Head of a tilting mast on an underwater robot: it must hold a water nozzle and a camera so that both always aim together. One per robot, 60 a year.

Datum: x = 0 on the centreline, y = 0 above the tilt axis, rearward positive.

- Below, two legs with M5 threads at x = ±30, y = ±27.
- Below and in front, the camera's cradle with M4 threads at x = ±15, y = −69.
- Above, the nozzle's cone lies along x = 0. Two bridges hold it down with M6 screws at x = ±38, y = −81 and x = ±43, y = 26.
- The nozzle has a hole for a 5 mm dowel at x = 0, y = 0, to stop it sliding back under 60 N of jet reaction.
- A stay wire's M3 screw at x = 47, y = 39 pulls with up to 200 N.
- Fresh water, and hands during hose changes.

All the neighbours meet at two parallel faces, so one flat plate can hold them and keep camera and jet in line. It is 6061, 6 mm thick, laser cut to 147 × 108 mm with 3 mm corners.

The thickness comes from the threads. The bridges' M6 screws get one diameter of thread in the plate itself, which saves nuts in the space where the legs and camera are. The M3 hole for the stay wire is tapped too.

Legs and cradle are screwed on from above through countersunk holes, four for M5 and two for M4. The dowel's hole is reamed for a press fit. The jet's 60 N presses on it with only 60 / (5 × 6) = 2 MPa, so the bridges don't have to hold the nozzle by friction.

Laser cutting gives the outline, and the holes are then drilled, reamed and tapped. Tumbling takes off the sharp edges before anodising.

The part in FreeCAD (millimetres):

```python
"""Top plate. Its underside is z = 0. Here y counts from the robot's middle, so the brief's y = 0, above the tilt axis, lies at MAST_Y = -305."""

import FreeCAD as App
import Part
from FreeCAD import Vector

MAST_Y = -305
MAST_Z = 550
LEG_IN = 22
LEG_PLATE = 8
LEG_HEIGHT = 146
RIB_X = 27
TOP_PLATE, TOP_HALF_WIDTH, TOP_FRONT, TOP_REAR = 6, 54, -406, -259
FRONT_CLAMP, REAR_CLAMP = (-386, 38, 30, 38), (-279, 43, 44, 54)
NOZZLE_DOWEL = (5, 10)
STAY_SCREW = (47, -266)
SHEAR_SCREW = 3
CRADLE_BACK = 37
CRADLE_Z = -52
CRADLE_SCREW_X = 15
UPPER_CAMERA = (0, -426, MAST_Z + LEG_HEIGHT - CRADLE_BACK)


def hole(x, y, radius):
    """A cylinder through the plate at (x, y)."""
    return Part.makeCylinder(radius, TOP_PLATE, Vector(x, y, 0))


def countersink(x, y, radius):
    """A 90 degree cone at (x, y), point down, with its radius at the plate's top."""
    return Part.makeCone(radius, 0, radius, Vector(x, y, TOP_PLATE), Vector(0, 0, -1))


LEG_SCREWS = [(i * (LEG_IN + LEG_PLATE), MAST_Y + j * RIB_X) for i in (-1, 1) for j in (-1, 1)]
CRADLE_SCREWS = [(k * CRADLE_SCREW_X, UPPER_CAMERA[1] - CRADLE_Z) for k in (-1, 1)]
CLAMP_SCREWS = [(k * half, y) for y, half, _, _ in (FRONT_CLAMP, REAR_CLAMP) for k in (-1, 1)]

plate = Part.makeBox(2 * TOP_HALF_WIDTH, TOP_REAR - TOP_FRONT, TOP_PLATE, Vector(-TOP_HALF_WIDTH, TOP_FRONT, 0))
plate = plate.makeFillet(3, [e for e in plate.Edges if e.BoundBox.ZLength > TOP_PLATE / 2])

for x, y in LEG_SCREWS:
    plate = plate.cut(hole(x, y, 2.75)).cut(countersink(x, y, 5.6))
for x, y in CRADLE_SCREWS:
    plate = plate.cut(hole(x, y, 2.25)).cut(countersink(x, y, 4.48))
for x, y in CLAMP_SCREWS:
    plate = plate.cut(hole(x, y, 3))
plate = plate.cut(hole(0, MAST_Y, NOZZLE_DOWEL[0] / 2))
plate = plate.cut(hole(*STAY_SCREW, SHEAR_SCREW / 2))

result = plate
Part.show(result)
```
